A pool cleaner is lifted on a cord, which ends in a hand-operated connector. This is the connector's upper shell, where the cord enters.

- Load: 160 N along the cord, when the full robot is jerked upward.
- Behind the cord's knot sits a ferrule: 7 mm stem, 12 mm flange. It must turn freely, so that the cord does not twist up.
- Cord: 4 mm thick. Knot and ferrule go in from the open end, and the knot needs a room 14 mm wide.
- The open end joins a ring for good. The ring is 30.5 mm across at the seam and has a rebate of 28.2 mm diameter, 1.3 mm deep.
- The outside must not catch on ladders or hands.
- It should not help to sink the cord.
- Sun and pool water; 30,000 a year.

The shell is a hollow dome, 35 mm long, that narrows smoothly toward the cord so that nothing catches. Polypropylene is lighter than water, stands chlorine and welds well to a ring of the same material. Sun makes the plain grade brittle, so it must be a UV-stabilised one.

The cord's pull ends on a flat seat inside the tip. The ferrule's flange bears on the ring between 7.4 and 12 mm: 160 / 70 mm² = 2.3 MPa, low enough to let it turn. The end wall is 2.2 mm thick and is sheared over π × 12 × 2.2 = 83 mm², or 1.9 MPa. Bending strains it more: the pull acts about 1.7 mm inside the seat's 13.3 mm edge, which makes 160 × 1.7 / (π × 13.3) = 6.5 N mm per mm and, over 2.2² / 6, 8 MPa. Polypropylene yields at about 30 MPa. The hole leaves the stem 0.2 mm all round.

At the open end a tongue, 1 mm wide and 1.2 mm deep, centres the shell in the ring's rebate. It ends 0.1 mm short of the rebate's floor, so the flat faces round it, from 28.2 to 30.5 mm, meet first and melt into the weld. Their 106 mm² carry 1.5 MPa. The side walls are 2.3 mm thick at the seam and grow to 2.7 mm near the tip.

Inside and outside both narrow the same way, so a plain injection mould parted at the welding face is enough.

The part in CadQuery (millimetres):

```python
"""Connector top: z points toward the cord, and the welding face of the open end lies at z = 9."""

import cadquery as cq

RIB_DRAFT = 0.6
WELD_LIP_W = 1
WELD_LIP_H = 1.2
CONNECTOR_D = 31
CONNECTOR_UP = 44
KNURL_H = 9
RING_BORE = 27
CONNECTOR_WALL, FERRULE_D, FERRULE_FLANGE_D = 2.2, 7, 12


def connector_shape(length, tip, inset):
    r = CONNECTOR_D / 2 - inset
    waist = (r - 0.5, length * 0.42)
    end = (tip - inset, length - inset)
    profile = (
        cq.Sketch()
        .polygon([(0, 0), (r, 0), waist, end, (0, length - inset), (0, 0)])
        .vertices(cq.selectors.NearestToPointSelector((*waist, 0)))
        .fillet(length * 1.3 - inset)
        .reset()
        .vertices(cq.selectors.NearestToPointSelector((*end, 0)))
        .fillet(2.2 - 0.8 * inset)
        .reset()
    )
    return cq.Workplane("XZ").placeSketch(profile).revolve(360, (0, 0, 0), (0, 1, 0))


def weld_lip(r, z):
    """A tongue round a bore of radius r, which centres two halves for welding."""
    return (
        cq.Workplane("XZ")
        .polyline([
            (r, z),
            (r + WELD_LIP_W, z),
            (r + WELD_LIP_W - 0.1, z - WELD_LIP_H),
            (r + 0.1, z - WELD_LIP_H),
        ])
        .close()
        .revolve(360, (0, 0, 0), (0, 1, 0))
    )


below = cq.Workplane("XY").circle(CONNECTOR_D).extrude(KNURL_H)
above = cq.Workplane("XY", origin=(0, 0, CONNECTOR_UP - 3)).circle(CONNECTOR_D).extrude(3)
cavity = connector_shape(CONNECTOR_UP, 9.5, CONNECTOR_WALL + 0.1).cut(above)

# a flat seat for the ferrule
seat = (
    cq.Workplane("XY", origin=(0, 0, KNURL_H))
    .circle(FERRULE_FLANGE_D / 2 + 1)
    .extrude(CONNECTOR_UP - CONNECTOR_WALL - KNURL_H, taper=RIB_DRAFT)
)
ferrule_hole = (
    cq.Workplane("XY", origin=(0, 0, CONNECTOR_UP - 3))
    .circle((FERRULE_D + 0.4) / 2)
    .extrude(3)
)

top = (
    connector_shape(CONNECTOR_UP, 9.5, 0)
    .cut(below)
    .cut(cavity)
    .cut(seat)
    .union(weld_lip(RING_BORE / 2 - 0.5, KNURL_H))
    .cut(ferrule_hole)
)

result = top
```
